A bell crank at a helicopter's tail turns the fore-and-aft motion of a pushrod into the sideways motion that sets the tail rotor's pitch. It needs a fixed pivot.

Datum: the upright right-hand flat of the tail housing, at the boom axis's height.
- Two M3 threads in the flat, 5.5 mm above and below the datum, 6 mm deep.
- The crank's pivot is upright, 32 mm out from the flat. Its bush bears upward against this part at 19.4 mm below the datum, and an M3 screw comes up through it, about 4.8 mm proud.
- With the servo stalled, the pushrod loads the pivot with 200 N fore and aft, and the rotor's slider with 248 N sideways.
- Play or spring at the pivot shows up as a wandering heading.
- One per aircraft, 40 a year.

The pivot lies out to the side and below the screws, so the part is an L: a foot on the flat and an arm reaching out under it. Milled from 7075, 8 mm wide, it comes out of plate in one outline and only its holes need a jig.

The foot is 5 mm thick, so M3 × 10 screws reach 5 mm into the housing. The arm is 8 mm deep and threaded right through for the pivot screw. Its underside is the face that the bush bears on.

The worst load is the pushrod's, across the arm. At the inner corner the section is about 5.6 mm by 8 mm: 200 N × 28 mm over 60 mm³ gives 94 MPa, and the slider's load adds about 50. A 2.2 mm radius eases that corner.

The same load pries at the foot, which is only 8 mm wide: 200 × 32 / 4 / 2 = 800 N per screw. The slider's outward pull adds about 480 N to the lower one, which makes 255 MPa in an M3.

The pushrod also turns the foot on the flat, because the crank lies 21.5 mm below the middle of the screws: at least 200 × 21.5 / 11 + 200 / 2 = 490 N across the lower one. An M3 of class 8.8 clamps with about 2.3 kN, and at a friction of 0.15 that holds only 350 N. On screws alone, the foot could slip by the 0.2 mm round each of them, and the pivot by more. So the foot is also bonded to the flat with structural epoxy as it is screwed on, with both faces abraded and degreased first: over 8 × 21 mm the load stays under 10 MPa, about half of what such a bond bears.

The model, in FreeCAD:

```python
"""Crank bracket, bonded and screwed to the flat. The origin is the datum on the flat; y points up, -x out from the flat, and z forward along the boom."""

import math
import FreeCAD as App
import Part
from FreeCAD import Vector

CLEAR = {2: 2.4, 2.5: 2.9, 3: 3.4, 4: 4.5, 5: 5.5, 6: 6.6}
BUSH_L = 4.2
BOOM_Z = 415
CASE_HALF = 16
SLIDER_X = -48
CRANK_Y = 1165
CRANK_Z = 393.5
CRANK_SCREWS = 11
X, Y = Vector(1, 0, 0), Vector(0, 1, 0)
BOTH = (-1, 1)


def outline(points):
    """A flat face through (x, y) or (x, y, corner radius)."""
    ends = []
    for k, point in enumerate(points):
        here, r = Vector(point[0], point[1], 0), point[2] if len(point) > 2 else 0
        if not r:
            ends.append([here])
            continue
        back, on = (Vector(points[i % len(points)][0], points[i % len(points)][1], 0) - here for i in (k - 1, k + 1))
        back.normalize()
        on.normalize()
        half = back.getAngle(on) / 2
        middle = back + on
        middle.normalize()
        ends.append([here + back * (r / math.tan(half)), here + middle * (r * (1 / math.sin(half) - 1)), here + on * (r / math.tan(half))])
    edges = []
    for corner, following in zip(ends, ends[1:] + ends[:1]):
        if len(corner) > 1:
            edges.append(Part.Arc(*corner).toShape())
        edges.append(Part.LineSegment(corner[-1], following[0]).toShape())
    return Part.Face(Part.Wire(edges))


CRANK_BRACKET_SCREWS = [(CRANK_Y, BOOM_Z + side * CRANK_SCREWS / 2) for side in BOTH]

reach, low = -SLIDER_X - CASE_HALF, CRANK_Z + BUSH_L / 2 - BOOM_Z
profile = outline([(0, 9.5), (0, -14), (-10, low, 5), (-reach - 4, low), (-reach - 4, low + 8, 2), (-5, low + 8, 2.2), (-5, 9.5, 1)])
profile.translate(Vector(0, 0, -4))
bracket = profile.extrude(Vector(0, 0, 8))

holes = [Part.makeCylinder(CLEAR[3] / 2, 5, Vector(-5, z - BOOM_Z, 0), X) for _, z in CRANK_BRACKET_SCREWS]
holes.append(Part.makeCylinder(3 / 2, 8, Vector(-reach, low, 0), Y))
for hole in holes:
    bracket = bracket.cut(hole)

result = bracket
Part.show(result)
```
